One bracket should hold worm, stepper and encoder head for both axes of a camera head. Datum: the worm wheel's axis on the mounting face; angles from +x.

- Worm: axis parallel to x at y 32, height 14. Its two bearings, 22 × 6, start at x −45 and −27.
- Stepper: NEMA 17, face at x −54, pilot 22, M3 holes 31 apart.
- Wheel: 53 across, teeth from height 10; its 47 mm hub starts at height 8.
- Mounting, all at radius 35: M4 threads at 180° and 227°, 5 mm dowels, tapped M3 for drawing, at 168° and 241°. The face is flat within 82 across; outside it the casting may stand 0.6 higher, and it ends short of the motor. On the tilt axis a wall at height 38.5 covers the motor.
- Encoder head: two M3 screws at radius 35, 4 mm either side of the 201° line, seat height 23.9. It reads an angle ring, 54 across, that sits on the wheel's shaft from that height up.

A slipping clutch limits the push along the worm to 960 N. Closed, greased housing. 200 a year.

The mesh depends on one distance, 32 mm from worm to wheel, so bearing seats and dowel holes belong in one solid piece. I mill it from a 6061-T6 block. The metal is light for a hanging head, quick to cut, and shut away inside the housing.

The bearings sit in a housing 28 wide and 25 high, bored 21.99 at both ends. Between them the bore narrows to 19 and leaves a shoulder for each outer ring. The housing's corner passes the angle ring with 0.66 mm to spare. A 6 mm plate, 42 square, takes the motor.

The foot reaches round the wheel, and its top is at height 7, lower than hub and teeth. It stands on a sole 1.5 high that stays within 80 mm, so the rest of the foot clears the raised casting. The dowel holes are 5.03, a sliding fit. On the tilt axis the piece can rise only 3.5 mm and the dowels stand 7 mm in it, so they are drawn by their threads before it comes out. A pillar turned to 201° carries the encoder head. A 5 mm hole gives access to the worm's set screw.

CAD program (CadQuery, mm):

```python
"""Worm carrier. The origin is on the worm's axis, at y 32 and height 14 from the brief's datum. The worm lies along x and its wheel toward -y. The foot reaches round the wheel and stands on a sole; its two dowels set the centre distance,
and are drawn by their threads. The pillar between them carries the read head, square to the angle ring."""

import math
import cadquery as cq

PITCH = {3: 0.5, 4: 0.7, 5: 0.8, 6: 1, 8: 1.25, 10: 1.5, 12: 1.75, 16: 2}
CLEAR = {3: 3.4, 4: 4.5, 5: 5.5, 6: 6.6, 8: 9, 10: 11, 12: 13.5, 16: 17.5}
RUN_OUT = 3
SPOT_FACE = (82, 0.6)
MODULE = 1
TEETH = 50
WORM_D = 14
GEAR_CENTRES = (MODULE * TEETH + WORM_D) / 2
GEAR_PLANE = 14
WHEEL_HUB_D = 47
WHEEL_HUB_L = 12
GEAR_SPACER_L = GEAR_PLANE - WHEEL_HUB_L / 2 - 0.1
CLUTCH_L = 16
ANGLE_RING_Z = GEAR_SPACER_L + CLUTCH_L
CARRIER_FOOT = 7
FOOT_R = 35
FOOT_SCREWS = (180, 227)
FOOT_DOWELS = (168, 241)
PULL_DOWEL_SEAT = 5.03  # reamed, with H7 on 5.03, to slip over the dowels, which are pressed into the casting
WORM_BEARINGS = (-45, -27)
WORM_HOUSING = 14
HOUSING_Z = 12.5
SET_SCREW_X = -33
MOTOR_FACE, MOTOR_PLATE_T = -54, 6
READ_ANGLE = 201
READ_HEAD = (13, 16)
READ_HEAD_SCREWS = [(FOOT_R, -4), (FOOT_R, 4)]
NEMA_W = 42
NEMA_HOLES = 31
NEMA_PILOT = 22
BEARINGS = {"6205": (25, 52, 15, 33.6), "6203": (17, 40, 12, 24.4), "6000": (10, 26, 8, 15.1), "6805": (25, 37, 7, 28.8), "7900": (10, 22, 6, 13.6)}
SEAT_TIGHT = 0.01
SIDES = (-1, 1)


def polar(r, angle):
    return r * math.cos(math.radians(angle)), r * math.sin(math.radians(angle))


def corners(length, width):
    return [(x * length / 2, y * width / 2) for x in SIDES for y in SIDES]


def level(z):
    return cq.Plane(origin=(0, 0, z), xDir=(1, 0, 0), normal=(0, 0, 1))


def prism(points, z, height):
    """An upright prism on a polygon; a third number on a point rounds that corner."""
    body = cq.Workplane(level(z)).polyline([p[:2] for p in points]).close().extrude(height)
    for x, y, r in [p for p in points if len(p) > 2]:
        body = body.edges(cq.selectors.NearestToPointSelector((x, y, z + height / 2))).fillet(r)
    return body


def drill(plane, points, d, depth):
    return cq.Workplane(plane).pushPoints(points).circle(d / 2).extrude(-depth)


ORIGIN = [(0, 0)]


def on_foot(angles, y=0):
    return [(u, v + y) for u, v in (polar(FOOT_R, angle) for angle in angles)]


WORM_SHOULDER = WORM_BEARINGS[1] + BEARINGS["7900"][2]
MOTOR_SCREWS = corners(NEMA_HOLES, NEMA_HOLES)
READ_SEAT = cq.Plane(
    origin=(0, -GEAR_CENTRES, ANGLE_RING_Z - GEAR_PLANE),
    xDir=(*polar(1, READ_ANGLE), 0),
    normal=(0, 0, 1),
)

far, near = WORM_BEARINGS
_, outside, width, _ = BEARINGS["7900"]
w, plate = NEMA_W / 2, MOTOR_FACE + MOTOR_PLATE_T
motor = cq.Plane(origin=(MOTOR_FACE, 0, 0), xDir=(0, 1, 0), normal=(-1, 0, 0))
front = cq.Plane(origin=(WORM_SHOULDER, 0, 0), xDir=(0, 1, 0), normal=(1, 0, 0))
half = [(MOTOR_FACE, w), (plate, w), (plate, WORM_HOUSING, 5), (WORM_SHOULDER, WORM_HOUSING)]
foot = [*half, (WORM_SHOULDER, -WORM_HOUSING), (-8, -56), (-14, -69, 4), (-28, -61, 10), (-44, -47, 10), (MOTOR_FACE, -w)]

sole_t = GEAR_PLANE - HOUSING_Z
sole = (
    prism(foot, -GEAR_PLANE, sole_t)
    .intersect(
        cq.Workplane(level(-GEAR_PLANE)).center(0, -GEAR_CENTRES).circle(SPOT_FACE[0] / 2 - 1).extrude(sole_t)
    )
    # lets a driver reach the motor's screws
    .cut(cq.Workplane(level(-GEAR_PLANE)).rect(-2 * MOTOR_FACE, NEMA_W).extrude(sole_t))
)
carrier = (
    prism(foot, -HOUSING_Z, CARRIER_FOOT - GEAR_PLANE + HOUSING_Z)
    .union(sole)
    .cut(drill(level(0), [(0, -GEAR_CENTRES)], WHEEL_HUB_D + 7, GEAR_PLANE))
)

# worm housing and motor plate
housing = half + [(x, -y, *r) for x, y, *r in half[::-1]]
carrier = (
    carrier.union(prism(housing, -HOUSING_Z, 2 * HOUSING_Z))
    .union(cq.Workplane(motor).rect(NEMA_W, NEMA_W).extrude(-MOTOR_PLATE_T))
)

# bearing seats, with a lead-in at the front
seat_d = outside - SEAT_TIGHT
lead_in = cq.Solid.makeCone(
    seat_d / 2 + 0.3, seat_d / 2, 0.3, pnt=cq.Vector(WORM_SHOULDER, 0, 0), dir=cq.Vector(-1, 0, 0)
)
carrier = (
    carrier.cut(drill(motor, ORIGIN, NEMA_PILOT + 0.1, far - MOTOR_FACE))
    .cut(drill(motor, ORIGIN, seat_d, far + width - MOTOR_FACE))
    .cut(drill(front, ORIGIN, seat_d, width))
    .cut(cq.Workplane(obj=lead_in))
    .cut(drill(front, ORIGIN, outside - 3, WORM_SHOULDER - far))
    .cut(drill(motor, MOTOR_SCREWS, CLEAR[3], MOTOR_PLATE_T))
    .cut(drill(level(HOUSING_Z), [(SET_SCREW_X, 0)], 5, HOUSING_Z))
)

# read head's pillar; its threads are in holes drilled so many pitches deeper
pillar = (
    cq.Workplane(READ_SEAT)
    .center(FOOT_R, 0)
    .rect(10, READ_HEAD[1])
    .extrude(-(ANGLE_RING_Z - CARRIER_FOOT))
    .edges("|Z")
    .fillet(2)
)
carrier = (
    carrier.union(pillar)
    .cut(drill(READ_SEAT, READ_HEAD_SCREWS, 3, 7))
    .cut(drill(READ_SEAT, READ_HEAD_SCREWS, 3 - PITCH[3], 7 + RUN_OUT * PITCH[3]))
)

foot_top = level(CARRIER_FOOT - GEAR_PLANE)
carrier = (
    carrier.cut(drill(foot_top, on_foot(FOOT_SCREWS, -GEAR_CENTRES), CLEAR[4], CARRIER_FOOT))
    .cut(drill(foot_top, on_foot(FOOT_DOWELS, -GEAR_CENTRES), PULL_DOWEL_SEAT, CARRIER_FOOT))
)

result = carrier
```
